In each finger of a robot hand, the main lever turns on a pin in a fixed aluminium fork. Design that pin.

From the fork's middle plane: the walls begin at 4.5 mm and end at 6.05 mm, at the bottom of 3.6 mm round seats. Their holes are reamed to 3.0 mm. The lever between them has a bronze bush, 3.0 mm in bore and 8.8 mm long. Moving cheeks pass outside the fork at 7.5 mm, so whatever secures the pin must stay inside that.

The load is 548 N across the pin, with the lever swinging 90°, for a million cycles in grease. The pin must not creep sideways or turn in the fork, and has to come out for repair. Four per hand make 1,600 a year.

Creeping sideways is the risk, with moving cheeks 1.45 mm from the seats. I use a plain pin 12.2 mm long and tap both ends M1.6, 3.2 mm deep. A small screw in each end lies in the seat and holds the pin both ways.

Since the screws keep it in place, a light press is enough: a land of 3.01 mm, 1.5 mm long, in one wall. The rest is 2.97 mm and runs in the bush with 0.03 mm of play, at 548 / (3 × 8.8) = 21 MPa.

The tapped holes reach past the shear planes, so I count only the ring round the thread: 274 N / 4.9 mm² = 56 MPa.

The pin is turned from 420 stainless, hardened and ground, so that wear falls on the bronze. A 0.2 mm bevel at the far end leads it in.

The part in build123d (millimetres):

```python
"""Lever pin, along z. z = 0 is its end at the land, 6.1 mm from the fork's middle plane; the pin runs from there toward -z."""

import math
from build123d import *

PIN_D, LOAD_PIN_D, PIN_PLAY = 2.0, 3.0, 0.03  # the thicker pins carry a rod's force
PIN_LAND, PIN_LEAD_IN = 0.8, 0.2  # the land under the head is a press fit
PIN_THREAD = 1.2
PIN_NECK_D = 1.04
PIN_THREAD_L = 0.8
PIN_SCREW = 1.6
PIN_TAP = 3.2
NUT_SPIGOT_L = 0.3
PIN_HEAD_D = 3.5
PIN_HEAD_H = 1.1
PIN_SLOT_W, PIN_SLOT_DEPTH = 0.5, 0.35
GRIP_LONG, GRIP_MID, GRIP_SHORT = 17.6, 12.2, 9.0
PINS = {"Long pin": (GRIP_LONG, PIN_D, PIN_LAND), "Middle pin": (GRIP_MID, PIN_D, PIN_LAND), "Root pin": (GRIP_MID, PIN_D, 4.0), "Fork pin": (GRIP_LONG, LOAD_PIN_D, PIN_LAND),
        "Lever pin": (GRIP_MID, LOAD_PIN_D, 1.5), "Short pin": (GRIP_SHORT, LOAD_PIN_D, 2.0), "Crank pin": (GRIP_SHORT, LOAD_PIN_D, 3.0)}
STUDS, STUD_D, STUD_END = {"Root pin": 4.1, "Crank pin": 3.95}, 2.4, 1.0  # these heads carry a stud for a spring, with its neck so far out
NECK_W, NECK_DEPTH = 0.8, 0.25  # the neck that a spring's loop lies in
PRESS = 0.02
LIGHT_PRESS = 0.01
PITCH = {1.6: 0.35, 2: 0.4, 2.5: 0.45, 3: 0.5, 4: 0.7}


def belt(*wheels):
    """The face inside a belt laid anticlockwise round circles (x, y, r); it bends the other way round a negative r."""
    normals = []
    for (x0, y0, r0), (x1, y1, r1) in zip(wheels, wheels[1:] + wheels[:1]):
        normals.append(math.atan2(y1 - y0, x1 - x0) - math.acos((r0 - r1) / math.hypot(x1 - x0, y1 - y0)))
    on = lambda wheel, a: (wheel[0] + wheel[2] * math.cos(a), wheel[1] + wheel[2] * math.sin(a))
    edges = []
    for k, wheel in enumerate(wheels):
        before, after = normals[k - 1], normals[k]
        if wheel[2]:
            sweep = (after - before) % math.tau if wheel[2] > 0 else -((before - after) % math.tau)
            edges.append(Edge.make_three_point_arc(on(wheel, before), on(wheel, before + sweep / 2), on(wheel, after)))
        edges.append(Edge.make_line(on(wheel, after), on(wheels[(k + 1) % len(wheels)], after)))
    return Face(Wire(edges))


def outline(*corners):
    """The face inside an anticlockwise polygon whose corners are (x, y) or (x, y, radius)."""
    wheels = []
    for k, corner in enumerate(corners):
        here, radius = Vector(corner[:2]), corner[2] if len(corner) > 2 else 0
        a, b = ((Vector(other[:2]) - here).normalized() for other in (corners[k - 1], corners[(k + 1) % len(corners)]))
        centre = here + (a + b) * (radius / abs(a.cross(b).Z)) if radius else here
        wheels.append((centre.X, centre.Y, radius if a.cross(b).Z < 0 else -radius))
    return belt(*wheels)


def panel(x0, x1, y0, y1, radius=0):
    return outline((x0, y0, radius), (x1, y0, radius), (x1, y1, radius), (x0, y1, radius))


def prism(face, axis, start, end, mode=Mode.ADD):
    """Extrudes a face drawn in (y, z), (x, z) or (x, y) along that axis."""
    plane = {"x": Plane.YZ.offset(start), "y": Plane.XZ.offset(-start), "z": Plane.XY.offset(start)}[axis]
    return extrude(plane * face, amount=end - start, dir=[float(axis == a) for a in "xyz"], mode=mode)


def turn(*points, at=Plane.XY, mode=Mode.ADD):
    """Revolves a half section (r, z) about the plane's normal."""
    section = Face(Wire.make_polygon([at.from_local_coords((r, 0, z)) for r, z in points]))
    return revolve(section, Axis(at.origin, at.z_dir), mode=mode)


def bore(at, along, d, depth, point=False):
    tip = [(0, depth + 0.3 * d * point)]
    turn((0, 0), (d / 2, 0), (d / 2, depth), *tip, at=Plane(at, z_dir=along), mode=Mode.SUBTRACT)


def tap_drill(thread, depth):
    """Diameter and depth of the hole under a blind thread."""
    return thread - PITCH[thread], depth + 1.6 * PITCH[thread]


def tapped(at, along, thread, depth):
    bore(at, along, *tap_drill(thread, depth), point=True)
    bore(at, along, thread, depth)


def pin_head(name):
    """The half section (r, z) of a pin's head, from its top; z = 0 is the face under it."""
    head, stud, neck = PIN_HEAD_D / 2, STUD_D / 2, STUDS.get(name)
    plain = [(head - 0.3, PIN_HEAD_H), (head, PIN_HEAD_H - 0.3), (head, 0)]
    if not neck:
        return [(0, PIN_HEAD_H), *plain]
    top, high, low = neck + STUD_END, neck + NECK_W / 2, neck - NECK_W / 2
    return [(0, top), (stud, top), (stud, high), (stud - NECK_DEPTH, high), (stud - NECK_DEPTH, low), (stud, low), (stud, PIN_HEAD_H), (head, PIN_HEAD_H), (head, 0)]


def pin_land(name):
    """A pin that two screws keep in place needs only a light press."""
    return PINS[name][1] + (LIGHT_PRESS if len(tapped_ends(name)) == 2 else PRESS)


def tapped_ends(name):
    """Of a thick pin: z of each end that takes a screw, and the way into it."""
    grip, d, _ = PINS[name]
    if d == PIN_D:
        return []
    return [(-grip, 1)] if name in STUDS else [(-grip, 1), (0, -1)]


def has_nut(name):
    return PINS[name][1] == PIN_D and name not in STUDS


def driver_slot(top):
    prism(panel(-PIN_SLOT_W / 2, PIN_SLOT_W / 2, top - PIN_SLOT_DEPTH, top + 1), "x", -PIN_HEAD_D / 2, PIN_HEAD_D / 2, Mode.SUBTRACT)


name = "Lever pin"

grip, d, land_l = PINS[name]
shank, land, neck, end = (d - PIN_PLAY) / 2, pin_land(name) / 2, PIN_NECK_D / 2, -grip - PIN_THREAD_L
head = pin_head(name) if len(tapped_ends(name)) < 2 else [(0, 0)]
shoulder = NUT_SPIGOT_L * has_nut(name) - grip
foot = [(neck, shoulder), (neck, -grip), (PIN_THREAD / 2, -grip), (PIN_THREAD / 2, end), (0, end)] if has_nut(name) else [(0, -grip)]
with BuildPart() as pin:
    turn(*head, (land, 0), (land, -land_l), (shank, -land_l), (shank, shoulder + PIN_LEAD_IN), (shank - PIN_LEAD_IN, shoulder), *foot)
    for z, inward in tapped_ends(name):
        tapped((0, 0, z), (0, 0, inward), PIN_SCREW, PIN_TAP)
    if has_nut(name):
        driver_slot(PIN_HEAD_H)

result = pin.part
```
